Between the carriage of a vertical slide and an overhanging measuring head, a piece must join two bolt patterns and keep the faces 10 mm apart. From the centre of the 107 x 100 mm carriage plate, M6 screws arrive through it at x = ±47, y = ±43.5 and reach 6 mm beyond its face, while four other screw ends stand 1 mm proud at x = ±47, y = ±27.5; the head's wall has M4 threads at x = ±32, y = -29 and -43. The head weighs up to 30 N, centred 37 mm in front of the joint, and 20 N more may press down on it at the same distance in front, 215 mm to one side; low weight matters, and one is needed a year.

Distance and patterns are given; what remains is to carry the load with little weight. I mill the plate from 10 mm 6061-T6 to the carriage's outline, with 3 mm corner radii, and work everything from the carriage's side in one set-up.

The carriage screws get M6 threads, engaged over 6 mm. The proud screw ends drop into 8 mm recesses 2 mm deep, so the faces close fully. The head's M4 screws sit in counterbores and vanish under the carriage. They see about 50 N × 37 mm / 14 mm / 2 = 66 N of pull each, and 20 N × 215 mm / 33 mm / 4 = 33 N across from the push at the side, which is little for M4.

Above those screws the middle carries almost nothing. A 76 x 64 mm pocket, 7 mm deep, takes out about 90 g and leaves a 3 mm skin. At least 6 mm of full thickness stays between the pocket and the M6 threads.

The part in build123d (millimetres):

```python
"""Spacer plate, centred on the carriage plate, y up; z = 0 is the head's side, z = 10 the carriage's."""

from build123d import *

CLEAR = {2.5: 2.9, 3: 3.4, 4: 4.5, 5: 5.5, 6: 6.6}  # ISO 273 medium
SINK = {3: (6, 3.2), 4: (8, 4.2), 5: (10, 5.4)}  # counterbores for ISO 4762: diameter, depth
SPACER_R = 3
BOLT_SPAN = 94
CARRIAGE_W = 107
CARRIAGE_H = 100
SPACER_T = 10
GUIDE_L = 29
GUIDE_HOLES = 16
GUIDE_Z = (CARRIAGE_H - GUIDE_L) / 2
AXIS_DROP = 36  # middle of the head's four screws under the carriage's middle
POCKET_SKIN, POCKET_R = 3, 7  # pockets keep the overhanging head light
SPACER_POCKET = (0, 12, 76, 64)
HANGERS = [(x, z) for x in (-32, 32) for z in (-7, 7)]  # spacer to near wall
UP = (0, 0, 1)
REAR = (1, 0, 0)
AWAY = (0, 1, 0)


def grid(dx, dy, x=0, y=0):
    """The corners of a dx by dy pattern about x, y."""
    return [(x + i * dx / 2, y + j * dy / 2) for j in (-1, 1) for i in (-1, 1)]


def seat(way, *point):
    """The place at a point of a face that looks that way."""
    return Plane(origin=point, x_dir=AWAY if way[0] else REAR, z_dir=way).location


def drilled(d, way, points, depth=None):
    """Plain holes into a face, through or to a depth."""
    with Locations(*[seat(way, *p) for p in points]):
        if depth:
            Cylinder(d / 2, depth, align=(Align.CENTER, Align.CENTER, Align.MAX), mode=Mode.SUBTRACT)
        else:
            Hole(d / 2)


def counterbored(m, way, points):
    with Locations(*[seat(way, *p) for p in points]):
        CounterBoreHole(CLEAR[m] / 2, SINK[m][0] / 2, SINK[m][1])


def pocketed(z, x, y, length, width, radius, depth):
    """A pocket with round corners in a level face, upward or, with a negative depth, downward."""
    with BuildSketch(Plane.XY.offset(z)) as outline:
        with Locations((x, y)):
            RectangleRounded(length, width, radius)
    extrude(outline.sketch, depth, mode=Mode.SUBTRACT)


with BuildPart() as plate:
    with BuildSketch():
        RectangleRounded(CARRIAGE_W, CARRIAGE_H, SPACER_R)
    extrude(amount=SPACER_T)
    drilled(6, UP, [(x, y, SPACER_T) for x, y in grid(BOLT_SPAN, 2 * GUIDE_Z + GUIDE_HOLES)])  # M6
    drilled(SINK[4][0], UP, [(x, y, SPACER_T) for x, y in grid(BOLT_SPAN, 2 * GUIDE_Z - GUIDE_HOLES)], 2)  # room for screw tips
    counterbored(4, UP, [(x, z - AXIS_DROP, SPACER_T) for x, z in HANGERS])
    pocketed(SPACER_T, *SPACER_POCKET, POCKET_R, POCKET_SKIN - SPACER_T)

result = plate.part
```
